- Closes the rear wall of a manipulator's gear room, and holds a wheel bearing, the spindle's rear bush and its seal.
- Datum: outer face of the rear wall, on the spindle axis.
- Wall: 60 thick, bore 690, twelve M16 threads right through it on a 730 circle, the first 15 degrees from level.
- Wheel bearing: 540 outside, 46 wide, shoulder up to 510. Its outer ring seats 14 inside the datum and ends flush with the wall's inner face. Load: up to 30 kN radial and 8 kN axial.
- Bush: 379.6 outside, 70 long, its middle 35 outside the datum, oiled from above at mid length. A 6 mm drain hole runs through it at radius 182.
- Lip seal: 350 x 390 x 20, behind the bush.
- Oil comes from a 6 mm hole in the wall, 370 above the axis. Driving dogs, centred 260 ahead of the bush near radius 190, need oil too. They slide in ways of the wheel's hub, which reach out to radius 202. The hub ends level with the bearing, 14 inside the datum.
- The gear room must stay tight. 6 a year.

Bearing, bush and seal share one axis, so they share one piece: S355 plate, flame-cut, milled from both sides and ground on its fits.

A 689.92 spigot, 60 long, centres it in the wall and ends flush inside. The bearing's seat is 540.04, an easy fit, because the outer ring stands still under its load. The flange is 780 across and 90 thick, which houses the 70 mm bush and the 20 mm seal. Its screw heads are sunk 50, so 40 mm is clamped. A lip of 370 bore stops the bush, and just clears the outer edge of its drain hole.

Oil crosses from the wall through a 6 mm hole inside an O-ring recess. It meets a 16 mm gallery drilled from the rim straight down to the bush and plugged outside. A 3 mm jet from the same gallery sprays the dogs at radius 196. A seal in a groove round the spigot keeps the gear room tight there. The screws' threads open into the gear room too, so the screws are set in thread sealant.

The cover weighs about 330 kg and has to be guided level into a close bore, so it needs a hoist. Its rim has two M16 threads for eye bolts, 32 deep under 40 mm spot faces, 7.5 degrees to either side of the top. There they lie between the oil gallery and the nearest screws, and the slings pull almost along the bolts. They are 55 from the outer face, because an eye is 63 across and must turn clear of the wall, 35 away. The centre of mass lies 7 further in, so the cover hangs about 1 degree out of level, and is pushed true by hand.

The model, in OpenSCAD:

```openscad
/*
Rear cover. Holds the wheel's rear bearing, the spindle's rear bush and its seal.

z = 0 is the cover's outer face, 90 outside the brief's datum; z runs into the gear room, and y is up.
*/

$fn = 96;
ROUND_FN = 360;  // facets of the large turned faces
eps = 0.01;

CLEAR = 17.5;  // M16
HEAD_ROOM = 26;
SMALL_PORT = 18;
RUN = 0.08;
SEAT = 0.02;  // oversize or play at a bearing seat
EDGE = 1;

THICK_WALL = 60;
SPINDLE_D = 350;
RING_D = 780;
LIP_SEAL_W = 20;
LIP_SEAL_H = 20;
BEARING_D = 540;
BEARING_W = 46;
BEARING_SHOULDER = 510;
BEARING_SEAT = BEARING_D + 2 * SEAT;  // H7: the outer ring stands still under its load
TAIL_T = 150;
TAIL_SPIGOT = 690;
TAIL_BUSH_D = 379.5;
TAIL_BUSH_L = 70;
TAIL_HOLES = [for (k = [0:11]) let (a = 15 + 30 * k) 365 * [cos(a), sin(a)]];
OIL_RAIL_R = 370;
OIL_GALLERY = 16;
OIL_WAY = 6;
JET = 3;
TAIL_DRAIN_R = 182;
DOG_JET_R = 196;
O_RING_D = 24;
O_RING_DEEP = 2.3;
SEAL_W = 8;  // section of the spigot's seal
SEAL_H = 5;
EYE = 16;  // threads for eye bolts, and their spot faces
EYE_DEEP = 32;
EYE_SPOT_D = 40;
SPOT = 1;
EYE_ANGLES = [82.5, 97.5];  // on either side of the oil gallery, where the eyes turn clear of the wall
EYE_Z = 55;

// A tangent plane on a round piece.
module radial(angle, radius, z) {
    rotate([0, 0, angle]) translate([radius, 0, z]) rotate([0, 90, 0]) children();
}

// Plain or tapped hole, down from z = 0; a thread is drawn at its major diameter.
module drilled(d, depth) {
    translate([0, 0, -depth]) cylinder(d = d, h = depth + eps);
}

// Screw hole, up from z = 0, with its head sunk into the underside.
module counterbored(depth, sink) {
    translate([0, 0, -eps]) {
        cylinder(d = CLEAR, h = depth + 2 * eps);
        cylinder(d = HEAD_ROOM, h = sink + eps);
    }
}

function point(corner) = [corner[0], corner[1]];
function toward(a, b, distance) = a + distance * (b - a) / norm(b - a);

// Half section of a round piece from [radius, height] corners; a third number chamfers that corner.
module section(corners) {
    n = len(corners);
    polygon([
        for (i = [0:n - 1])
            let (
                corner = corners[i],
                p = point(corner),
                before = point(corners[(i + n - 1) % n]),
                after = point(corners[(i + 1) % n])
            )
            each len(corner) == 3
                ? [toward(p, before, corner[2]), toward(p, after, corner[2])]
                : [p]
    ]);
}

// A groove in the round face of diameter d; deeper is negative on a shaft.
module groove(d, deeper, start, width = SEAL_W) {
    rotate_extrude($fn = ROUND_FN)
        translate([min(d / 2, d / 2 + deeper), start]) square([abs(deeper), width]);
}

TAIL_FLANGE = TAIL_T - THICK_WALL;
TAIL_SEAL = TAIL_FLANGE + 30;
TAIL_OIL = LIP_SEAL_W + TAIL_BUSH_L / 2;

seal = SPINDLE_D / 2 + LIP_SEAL_H;
bush = TAIL_BUSH_D / 2;
lip = TAIL_DRAIN_R + OIL_WAY / 2;
spigot = (TAIL_SPIGOT - RUN) / 2;
floor_z = TAIL_T - BEARING_W;

module cover() {
    difference() {
        rotate_extrude($fn = ROUND_FN) section([
            [seal, 0, EDGE],
            [RING_D / 2, 0],
            [RING_D / 2, TAIL_FLANGE],
            [spigot, TAIL_FLANGE],
            [spigot, TAIL_T, EDGE],
            [BEARING_SEAT / 2, TAIL_T, EDGE],
            [BEARING_SEAT / 2, floor_z],
            [BEARING_SHOULDER / 2, floor_z],
            [BEARING_SHOULDER / 2, floor_z - 5],
            [lip, floor_z - 5],
            [lip, LIP_SEAL_W + TAIL_BUSH_L],
            [bush, LIP_SEAL_W + TAIL_BUSH_L],
            [bush, LIP_SEAL_W, EDGE],
            [seal, LIP_SEAL_W]
        ]);
        groove(TAIL_SPIGOT, -SEAL_H, TAIL_SEAL);
        for (p = TAIL_HOLES) translate(p) counterbored(TAIL_FLANGE, TAIL_FLANGE - 40);
        radial(90, RING_D / 2, TAIL_OIL) {
            drilled(SMALL_PORT, 14);
            drilled(OIL_GALLERY, (RING_D - TAIL_BUSH_D) / 2 + 2);
        }
        translate([0, OIL_RAIL_R, TAIL_FLANGE]) {
            drilled(O_RING_D, O_RING_DEEP);
            drilled(OIL_WAY, TAIL_FLANGE - TAIL_OIL);
        }
        translate([0, DOG_JET_R, floor_z - 5])
            drilled(JET, floor_z - 5 - TAIL_OIL);  // sprays into the dogs' ways
        for (angle = EYE_ANGLES) radial(angle, RING_D / 2, EYE_Z) {
            drilled(EYE_SPOT_D, SPOT);
            drilled(EYE, SPOT + EYE_DEEP);
        }
    }
}

cover();
```
